This part guides four live sleeves and an earth sleeve in a 415 V connector and forms the face a plug slides over.

Datum: rear face of the housing's 3 mm shoulder, z toward the mouth. The shoulder's opening is 57.3 mm across, with a slot 6.3 wide reaching 30.3 from the axis at 6 o'clock.

The plug needs an outside of 57.5 to 60 mm, a face at z 81.5, and axial room for a pilot pin 6 x 60.

Sleeves stand 18.25 mm out, 72° apart, earth at 6 o'clock, shoulders at z -0.3:
- Three phases and neutral: shoulder 14, shank 11.7 to z 26, then 11; tip z 50.7; pin 8.
- Earth: 16, 13.7 to z 34, then 13; tip z 58.7; pin 10.

A retainer closes the back at z 0, drawn up by a central 4.2 mm screw reaching 13 mm in. Each sleeve pulls forward with 55 N; wiring twists it sideways with 5 N m. Flame retardant; 10,000 a year.

Live metal sits inside, so I choose PA6 V0, injection moulded as a honeycomb open to the rear: a straight pull, with an outer wall 3 mm thick ahead of the shoulder.

The outside is 60 mm at the shoulder and drafts to 58.6 at the face, inside the plug's range. Being wider than the 57.3 mm opening, it bears on the shoulder's front, while a 57 mm spigot with a 6 mm key drops through and sets the angle. The rear stops at z 0.1, so the screw clamps the shoulder before the two mouldings meet.

Five partitions give each sleeve its own chamber. Ribs guide the unslit shanks against the wiring torque, and their ends stop the shoulders when a plug pulls.

In front of each sleeve the bore narrows to a tube that starts 0.6 mm wider than the pin. That leaves the phase sleeves about 30 mm behind the face, out of a finger's reach. The pilot hole is 7 mm at the face and 64 deep, with a 3 mm web between it and the screw hole. Draft narrows it to 5.9 mm at its floor, so a 6 mm pin binds about 57 mm in, and the hole must start slightly wider.

The model, in build123d:

```python
"""Contact carrier."""

from math import cos, radians, tan
from build123d import *

WALL, PLAY, EDGE = 3, 0.3, 0.8
LEAST_DRAFT = 0.5
SLOPE = tan(radians(LEAST_DRAFT))
PIN_D = 8
EARTH_PIN_D = 10
PITCH_R = 36.5 / 2
EARTH_ANGLE = 270
POLE_STEP = 72
INSERT_R = 30
INSERT_L = 81.5
PILOT_R = 3.5
PILOT_L = 64
SEAT_R = 28.5
KEY_W = 6
CENTRE_D = 4.2
PILOT = 0.4
SLEEVE_L, EARTH_SLEEVE_L, TERMINAL_L, EARTH_TERMINAL_L = 51, 59, 28, 37
OVER_GROOVE, OVER_LIP, OVER_TUBE, OVER_SHANK, OVER_SHOULDER, OVER_TERMINAL = OUTSIDE = 2, 2.4, 3, 3.7, 6, 9
POCKET_WALL, GUIDE_RIB_L, GUIDE_RIB_W = 2.3, 11.5, 4
NIP = 0.1  # the carrier ends short of the retainer, so that their screw clamps the housing's shoulder
EARTH_SIZES, PHASE_SIZES = (EARTH_PIN_D, EARTH_SLEEVE_L, EARTH_TERMINAL_L), (PIN_D, SLEEVE_L, TERMINAL_L)
POLES = [(EARTH_ANGLE, *EARTH_SIZES), *[(EARTH_ANGLE + POLE_STEP * k, *PHASE_SIZES) for k in range(1, 5)]]


def turned(*points):
    """A solid of revolution about z from (radius, z) corners."""
    with BuildPart() as body:
        with BuildSketch(Plane.XZ):
            Polygon(*points, align=None)
        revolve(axis=Axis.Z)
    return body.part


def tapered(r, z0, z1, draft=LEAST_DRAFT):
    """A round core or boss of radius r at z0, with draft toward z1."""
    return turned((0, z0), (r, z0), (r - tan(radians(draft)) * abs(z1 - z0), z1), (0, z1))


def drafted(sketch, z0, z1, draft=LEAST_DRAFT):
    """The sketch at z0, extruded with draft toward z1."""
    way = Vector(0, 0, z1 - z0)
    prisms = [Solid.extrude(face, way) for face in sketch.faces()]
    solids = [prism.draft(prism.faces().sort_by(Axis.Z)[1:-1], Plane((0, 0, 0), z_dir=way), draft) for prism in prisms]
    return Pos(0, 0, z0) * (Part() + solids)


def blunt(solid, end, radius=EDGE):
    """The solid with the edges of its lower (0) or upper (-1) end rounded."""
    return solid.fillet(radius, solid.edges().group_by(Axis.Z)[end])


def pole(angle):
    """The place of a contact; its x points outward."""
    return Rot(Z=angle) * Pos(PITCH_R, 0)


face, shell, hub = INSERT_L - WALL, INSERT_R - WALL, PILOT_R + POCKET_WALL
with BuildSketch() as partition:
    Rectangle(shell - 1.5, WALL, align=(Align.MIN, Align.CENTER))
with BuildSketch() as rib:
    Rectangle(GUIDE_RIB_L, GUIDE_RIB_W)
with BuildPart() as carrier:
    add(blunt(tapered(INSERT_R, WALL, INSERT_L), -1, WALL / 2))
    with BuildSketch():
        Circle(SEAT_R)
        Rectangle(KEY_W, INSERT_R - PLAY, align=(Align.CENTER, Align.MAX))
    extrude(amount=WALL)
    add(blunt(tapered(shell, 0, face), -1), mode=Mode.SUBTRACT)
    # Hub, five partitions, and three ribs a chamber, whose ends hold the sleeve's shoulder
    add(tapered(hub, face, 0))
    with PolarLocations(WALL, len(POLES), EARTH_ANGLE + POLE_STEP / 2):
        add(drafted(partition.sketch, face, 0))
    with PolarLocations(PITCH_R * cos(radians(POLE_STEP / 2)), len(POLES), EARTH_ANGLE + POLE_STEP / 2):
        add(drafted(rib.sketch, face, 0), rotation=(0, 0, 90))
    with PolarLocations(shell - 4.5, len(POLES), EARTH_ANGLE):
        add(drafted(rib.sketch, face, 0))
    for angle, pin, length, _ in POLES:
        nose = length + PLAY
        with Locations(pole(angle)):
            add(tapered(pin / 2 + 2.1, face, nose))
            add(tapered((pin + OVER_TUBE) / 2 + PLAY + SLOPE * nose, 0, nose), mode=Mode.SUBTRACT)
            add(turned((0, nose), (pin / 2 + PLAY, nose), (pin / 2 + 2 * PLAY, INSERT_L - 1),
                       (pin / 2 + 1.5, INSERT_L), (0, INSERT_L)), mode=Mode.SUBTRACT)
    # Room for a plug's pilot pin, and the hole of the retainer's screw
    add(tapered(PILOT_R, INSERT_L, INSERT_L - PILOT_L), mode=Mode.SUBTRACT)
    add(tapered(PILOT * CENTRE_D, 0, INSERT_L - PILOT_L - WALL), mode=Mode.SUBTRACT)
    split(bisect_by=Plane.XY.offset(NIP))

result = carrier.part
```
